- This part is the fixed half of the end stop of a robot's vertical axis, which turns 180 degrees each way and must stop 3 degrees beyond.
- Datum: the axis, with the reducer's output face at z = 0, up.
- It sits in a pocket of the reducer's case: mean radius 72 mm, 16.2 wide, 30.03 degrees to each side, from z = -6 down to -18, with 3 mm corners. Above z = -14 the case is only 160 mm in diameter, so the pocket's outer side is open there. Two M6 threads lie in its floor, 23 degrees to each side.
- The turning link passes above the case at z = -4. Its ring groove, 18 wide at the same radius, has its roof at z = 4.
- In that groove a loose steel dog, 30 degrees long, can move 28 degrees each way from a point opposite the part's place at mid-range. The part pushes it against a buffer. The dog reaches down to z = -5.9, 0.1 mm above the case, and slides over the part's foot.
- Load: 1200 N m.
- Greased; 40 a year.

At a radius of 72 mm, 1200 N m is 16.7 kN. The pocket's ends should take that, not the screws, so the foot fills the pocket: 16 mm wide, 60 degrees long and 12 mm thick, with 0.04 mm of play at each end.

The lug's length follows from the stop angle. With half the dog at 15 degrees and 28 degrees of travel, contact at 183 degrees needs 180 - 15 + 28 - 183 = 10 degrees to each side. That makes the lug 25 mm long. Its root, 25 x 16 mm, sees 42 MPa of shear. It rises 9.5 mm, to 0.5 mm below the groove's roof.

The dog meets an end face of about 130 mm², at close to 130 MPa and with a blow. I choose 42CrMo4 for that, milled from bar.

The seats of the M6 heads are 6.3 mm deep, so that the 6 mm heads lie 0.3 mm under the foot's face, because the dog slides over the foot with only 0.1 mm of room. For the same reason the foot must not stand above the case.

The part in build123d (millimetres):

```python
"""Base stop block. It lies about the x axis, with its foot flush with the reducer's case."""

import math
from collections import namedtuple
from dataclasses import dataclass
from build123d import *

ADD = Mode.ADD
CUT = Mode.SUBTRACT
PITCH = {3: 0.5, 4: 0.7, 5: 0.8, 6: 1.0, 8: 1.25, 10: 1.5, 12: 1.75, 16: 1.5, 20: 1.5}
TAP_DRILL = {3: 2.5, 4: 3.3, 5: 4.2, 6: 5.0, 8: 6.8, 10: 8.5, 12: 10.2, 16: 14.5, 20: 18.5}
CLEAR = {3: 3.4, 4: 4.5, 5: 5.5, 6: 6.6, 8: 9.0, 10: 11.0, 12: 13.5}
HEAD_D = {3: 5.5, 4: 7, 5: 8.5, 6: 10, 8: 13, 10: 16, 12: 18}  # ISO 4762
DRILL_POINT = 0.3  # of the diameter
LEAD = 0.5  # lead-in chamfers
BOND = 0.03  # play of bonded bearing rings, and of a dowel in its slot
CORD_GROOVE = (3.2, 1.95)
Holes = namedtuple("Holes", "on spots d depth kind through head", defaults=("drill", False, None))
Holes.__doc__ = "Holes into a plane. kind: drill, tap, ream or sink; head: (diameter, depth) of a counterbore, or a countersink's diameter."
Recess = namedtuple("Recess", "on hole d top floor")
Recess.__doc__ = "A screw seat that is faced from behind, through a hole."
Slot = namedtuple("Slot", "on length width depth")
Slot.__doc__ = "A slot with round ends, along the plane's x axis."
Arc = namedtuple("Arc", "on r width start end depth")
Arc.__doc__ = "A slot with round ends, along a circle about the plane's origin from one angle to another."
Groove = namedtuple("Groove", "on path")
Groove.__doc__ = "An O-ring's groove in a plane, along a closed wire."


def circle_of(pcd, n, start=0.0):
    return [(pcd / 2 * math.cos(a), pcd / 2 * math.sin(a)) for a in (math.radians(start + 360 * k / n) for k in range(n))]


def polar(r, angle):
    return circle_of(2 * r, 1, angle)[0]


def level(z):
    return Plane.XY.offset(z)


def flipped(on, z=0.0):
    """The plane at height z of another, facing the other way."""
    return Plane(on.from_local_coords((0, 0, z)), on.x_dir, -on.z_dir)


def radial(on, r, angle):
    """The same plane, moved out to a radius; its x axis points outward."""
    return Plane(on.location * Rot(0, 0, angle) * Pos(r, 0, 0))


def spun(profile, on=Plane.XY):
    """A solid of revolution about the plane's normal, from (diameter, height) corners."""
    face = Face(Wire.make_polygon([on.from_local_coords((d / 2, 0, z)) for d, z in profile]))
    return Solid.revolve(face, 360, Axis(on.origin, on.z_dir))


def turned(profile, on=Plane.XY, mode=ADD):
    add(spun(profile, on), mode=mode)


def tube(outer, inner, z0, z1, on=Plane.XY, mode=ADD):
    turned([(inner, z0), (outer, z0), (outer, z1), (inner, z1)], on, mode)


def stadium(length, width):
    with BuildSketch() as shape:
        SlotOverall(length, width)
    return shape.face()


def arc_slot(r, width, start, end):
    with BuildSketch() as shape:
        if end - start < 360:
            SlotArc(Edge.make_circle(r, start_angle=start, end_angle=end), width)
        else:
            Circle(r + width / 2)
            Circle(r - width / 2, mode=CUT)
    return shape.face()


def sector(r, width, half, corner):
    """A piece of a ring with radial ends, so many degrees to each side of the x axis."""
    with BuildSketch() as shape:
        with BuildLine():
            inner = CenterArc((0, 0), r - width / 2, -half, 2 * half)
            outer = CenterArc((0, 0), r + width / 2, -half, 2 * half)
            Line(inner @ 0, outer @ 0)
            Line(inner @ 1, outer @ 1)
        make_face()
        fillet(shape.vertices(), corner)
    return shape.face()


def dowel_slot(on, d, depth):
    """Takes a dowel that only clocks a piece: close across the plane's x axis, and free along it."""
    return Slot(on, d + 1.5, d + BOND, depth)


def hole_profile(h):
    top = [(0, 0), (h.d, 0)]
    if h.kind == "sink":
        top = [(0, 0), (h.head, 0), (h.d, (h.d - h.head) / 2)]
    elif h.head:
        top = [(0, 0), (h.head[0], 0), (h.head[0], -h.head[1]), (h.d, -h.head[1])]
    if h.through:
        return top + [(h.d, -h.depth), (0, -h.depth)]
    core, deep = drilled(h)
    step = [(h.d, -h.depth), (core, -h.depth)] if core != h.d else []
    return top + step + [(core, -deep), (0, -deep - DRILL_POINT * core)]


def drilled(h):
    """Diameter and full depth of the drill that goes first."""
    if h.kind == "tap":
        return TAP_DRILL[h.d], h.depth + 2 * PITCH[h.d]
    return (round(h.d - 0.2, 1), h.depth + 1) if h.kind == "ream" else (h.d, h.depth)


def machine(*features):
    """Cuts holes, slots, arcs, grooves, rings and recesses from the part that is being built."""
    for f in features:
        if isinstance(f, Holes):
            add([spun(hole_profile(f), Plane(f.on.from_local_coords((x, y, 0)), f.on.x_dir, f.on.z_dir)) for x, y in f.spots], mode=CUT)
        elif isinstance(f, Slot):
            extrude(f.on * stadium(f.length, f.width), f.depth, dir=-f.on.z_dir, mode=CUT)
        elif isinstance(f, Arc):
            extrude(f.on * arc_slot(*f[1:5]), f.depth, dir=-f.on.z_dir, mode=CUT)
        elif isinstance(f, Groove):
            outside, inside = (f.path.offset_2d(way * CORD_GROOVE[0] / 2) for way in (1, -1))
            extrude(f.on * Face(outside, [inside]), CORD_GROOVE[1], dir=-f.on.z_dir, mode=CUT)
        elif isinstance(f, Recess):
            tube(f.d, 0, f.floor, f.top, f.on, CUT)
        else:
            tube(f.outer, f.inner, f.floor, f.top + 0.5, f.on, CUT)
            if f.lead is not None:
                d, way = (f.outer, 1) if f.wall == "bore" else (f.inner, -1)
                turned([(d - way, f.lead - LEAD - 0.5), (d + way * 2 * (LEAD + 0.2), f.lead + 0.2), (d - way, f.lead + 0.2)], f.on, CUT)


HEAVY_PLUG = (13, 13)
POWER_PLUG = (7.5, 8.5)
EARTH_SCREW = (4, 6.7, 8, 4)  # thread, its length under the washer, the washer's diameter, and the head's height
DRIVE_KEY = (14, 5, 3)  # DIN 6885, low form
DRIVE_KEY_SINK = 1.9
REAR_WALL = 9.5
SPIGOT_LEN = 18
ENCODER_H = 10
PILOT_DEPTH = 4
CASE_FRONT = -6
SLEEVE_FLANGE = 3
SOCKET_EARS = [(-3.3, -16.5), (-3.3, 16.5)]
LEAD_HOLE = 8.5
HOUSING_EARTH_Y = -9
STOP_DEPTH = 14
STOP_PLAY = 0.5
LUG_HALF = 10
LUG_CORNER = 1
STOP_FOOT_CORNER = 3
DOG_GROOVE = 8
Stop = namedtuple("Stop", "r width buffer foot foot_t screws thread length")
Stop.__doc__ = "buffer: the angle from its face to the middle of its round back; foot, screws: their angles to each side of the lug."


@dataclass(frozen=True)
class Drive:
    """One size of drive. It lies along z with the reducer's output face at z = 0 and the motor below."""
    name: str
    ratio: int
    length: float  # of the reducer
    output: tuple  # diameter, bolt circle, screws, thread
    flange: tuple  # diameter, bolt circle, screws, thread, thickness
    pilot: float
    input_d: float
    ties: tuple  # bolt circle, thread, screw length
    housing: tuple  # diameter of flange and of body
    stator: tuple  # diameter, bore, stack, end winding, bare rim, slots
    rotor_bore: float
    shaft: tuple  # bore, keyed seats, encoder seat
    bearing: tuple  # bore, outside
    brake: tuple  # diameter, length, bolt circle, thread, screw length
    encoder_d: float
    sleeve: tuple  # outside, bore
    seal: tuple  # bore, outside, width
    mouth: float  # the fixed link's face
    hub: tuple  # the driven link's floor: thickness, cable hole
    dowel: tuple  # diameter, length, and its radius on the output
    power: tuple  # the motor's plug, and the diameter of its leads
    stop: Stop = None

    flange_top = property(lambda s: CASE_FRONT - s.flange[3])
    seat = property(lambda s: s.flange_top - s.flange[4])
    front = property(lambda s: 2 - s.length)  # where the motor housing meets the reducer
    stack_top = property(lambda s: s.front - 3 - s.stator[3])
    stack_end = property(lambda s: s.stack_top - s.stator[2])
    wall = property(lambda s: s.stack_end - s.stator[3] - 4)
    back = property(lambda s: s.wall - REAR_WALL)
    brake_end = property(lambda s: s.back - s.brake[1])
    shaft_end = property(lambda s: s.brake_end - ENCODER_H - 1)
    tail = property(lambda s: s.shaft_end - 3.5)
    winding_d = property(lambda s: s.stator[0] - 2 * s.stator[4])
    lead_r = property(lambda s: s.winding_d / 2 - 4)
    key_z = property(lambda s: (s.front + SPIGOT_LEN / 2, s.back - s.brake[1] / 2))
    keyways = property(lambda s: [Slot(key_seat(s.shaft[1], z), *DRIVE_KEY[:2], DRIVE_KEY_SINK) for z in s.key_z])
    output_spots = property(lambda s: circle_of(s.output[1], s.output[2], 90 + 180 / s.output[2]))
    flange_spots = property(lambda s: circle_of(s.flange[1], s.flange[2], 180 / s.flange[2]))
    tie_spots = property(lambda s: circle_of(s.ties[0], 4))
    brake_spots = property(lambda s: circle_of(s.brake[2], 3, 60))
    reader_on = property(lambda s: Plane((0, 0, s.brake_end), (-0.5, math.sqrt(0.75), 0), (0, 0, -1)))
    reader_spots = property(lambda s: [(s.encoder_d / 2 + 7, y) for y in (-9, 9)])
    peg_spots = property(lambda s: [(s.encoder_d / 2 + 7, y) for y in (-4, 4)])
    socket_on = property(lambda s: Plane((s.lead_r - 0.5, 0, s.brake_end), (1, 0, 0), (0, 0, -1)))
    post_on = property(lambda s: Plane((0, -s.brake[2] / 2, s.brake_end), (0, -1, 0), (0, 0, -1)))
    output_slot = property(lambda s: dowel_slot(radial(Plane.XY, s.dowel[2], 90), s.dowel[0], s.dowel[1] / 2 + 0.5))
    output_taps = property(lambda s: Holes(Plane.XY, s.output_spots, s.output[3], 2 * s.output[3], "tap"))
    sleeve_taps = property(lambda s: Holes(Plane.XY, circle_of(s.sleeve[0] + 9, 4, 45), 3, 7, "tap"))
    brake_taps = property(lambda s: [Holes(s.reader_on, s.reader_spots, 3, 5.5, "tap"), Holes(s.socket_on, SOCKET_EARS, 3, 6.5, "tap"), Holes(s.post_on, [(0, 0)], 4, 7.5, "tap")])
    housing_holes = property(lambda s: [
        Holes(level(s.front), s.tie_spots, s.ties[1], 12, "tap"),
        Holes(flipped(Plane.XY, s.back), [(x, -y) for x, y in s.brake_spots], s.brake[3], REAR_WALL, "tap", True),
        Holes(flipped(Plane.XY, s.back), [(s.lead_r, 0)], LEAD_HOLE, REAR_WALL, "drill", True), s.earth_tap])
    earth_tap = property(lambda s: Holes(flipped(Plane.XY, s.back), [(s.lead_r, -HOUSING_EARTH_Y)], EARTH_SCREW[0], REAR_WALL, "tap", True))
    sleeve_holes = property(lambda s: Holes(level(SLEEVE_FLANGE), s.sleeve_taps.spots, CLEAR[3], SLEEVE_FLANGE, "drill", True))


LARGE = Drive("Large", 81, 70, (120, 84, 10, 10), (190, 175, 12, 8, 16), 160, 60, (144, 5, 65), (156, 128), (115, 87, 50, 6.5, 2.8, 24), 72,
              (34, 45, 40), (50, 65), (110, 26, 98, 4, 35), 56, (31, 28), (176, 196, 10), 8, (20, 66), (6, 12, 52), (HEAVY_PLUG, 7.5), Stop(72, 16, 17.5, 30, 12, 23, 6, 16))
MEDIUM = Drive("Medium", 81, 52, (80, 66, 10, 8), (130, 118, 12, 5, 12), 106, 50, (94, 4, 50), (102, 96), (85, 63, 26, 5.5, 2.2, 18), 51,
               (29, 38, 35), (40, 52), (86, 20, 74, 3, 25), 46, (26, 23), (118, 134, 8), 6, (18, 48), (5, 10, 33), (POWER_PLUG, 4.5), Stop(48, 10, 11.5, 36, 10, 28, 4, 12))
STOP_BLOCKS = {1: ("Base stop block", LARGE, DOG_GROOVE), 2: ("Shoulder stop block", LARGE, STOP_DEPTH), 3: ("Elbow stop block", MEDIUM, STOP_DEPTH)}  # by axis, with the groove's depth


def key_seat(d, z):
    """The plane that touches a shaft along z at +x."""
    return Plane((d / 2, 0, z), (0, 0, 1), (1, 0, 0))


def stop_holes(s):
    spots = [polar(s.stop.r, way * s.stop.screws) for way in (-1, 1)]
    return Holes(level(CASE_FRONT), spots, CLEAR[s.stop.thread], s.stop.foot_t, through=True, head=(HEAD_D[s.stop.thread] + 0.6, s.stop.thread + 0.3))


def stop_outlines(s):
    """Of the block's foot and of its lug."""
    return sector(s.stop.r, s.stop.width, s.stop.foot, STOP_FOOT_CORNER), sector(s.stop.r, s.stop.width, LUG_HALF, LUG_CORNER)


def lug_top(groove):
    return groove - PILOT_DEPTH - STOP_PLAY


axis = 1

_, s, groove = STOP_BLOCKS[axis]
foot, lug = stop_outlines(s)
with BuildPart() as stop:
    extrude(level(CASE_FRONT) * foot, s.stop.foot_t, dir=(0, 0, -1))
    extrude(level(CASE_FRONT) * lug, lug_top(groove) - CASE_FRONT, dir=(0, 0, 1))
    machine(stop_holes(s))

result = stop.part
```
